- Closes one slot of a motor rotor after winding and keeps the wire from flying out through the mouth.
- The slot is lined with film. Inside the film it is 5.6 mm wide at 15.5 mm from the axis and 6.0 mm at 16.2 mm, measured to sharp corners, where the film's lips turn in under the steel tooth tips. Those corners are rounded to 0.3 mm, which leaves a flat 5.2 mm wide under the tips, mouth included.
- Between the lips is an open mouth 2.1 mm wide.
- The lined slot is 56.4 mm long. The part is pushed in from one end, over loose wire.
- At 28,000 rpm the wire presses outward with about 470 N, spread over the length.
- It must insulate and take up trickled resin, which bonds it in place.
- 1.2 million a year, twelve to a rotor.

A flat strip is enough, since the tooth tips do the holding. It is card, 0.5 mm thick, which insulates and soaks up resin. A steel-rule die cuts it from sheet.

At 5.5 mm wide it overlaps the mouth by 1.7 mm on each side and keeps about 0.1 mm of play a side at its lower face. Its upper edges press lightly on the film's rounded corners, which give as it slides in.

Over the mouth it works as a small beam. The load is 470 N / 56.4 mm = 8.3 N/mm across 5.5 mm, or 1.5 N/mm². On a 2.1 mm span that bends the card to about 20 MPa, before the resin helps.

It is 59 mm long, so it covers the whole liner and 2.6 mm more. The corners have a 1 mm radius, so they don't catch on the film as it goes in.

The model, in CadQuery:

```python
"""Slot wedge."""

import cadquery as cq

WEDGE_T = 0.5
WEDGE_W = 5.5
WEDGE_R = 1
WEDGE_L = 59

result = (
    cq.Workplane("XY")
    .rect(WEDGE_L, WEDGE_W)
    .extrude(WEDGE_T)
    .edges("|Z")
    .fillet(WEDGE_R)
)
```
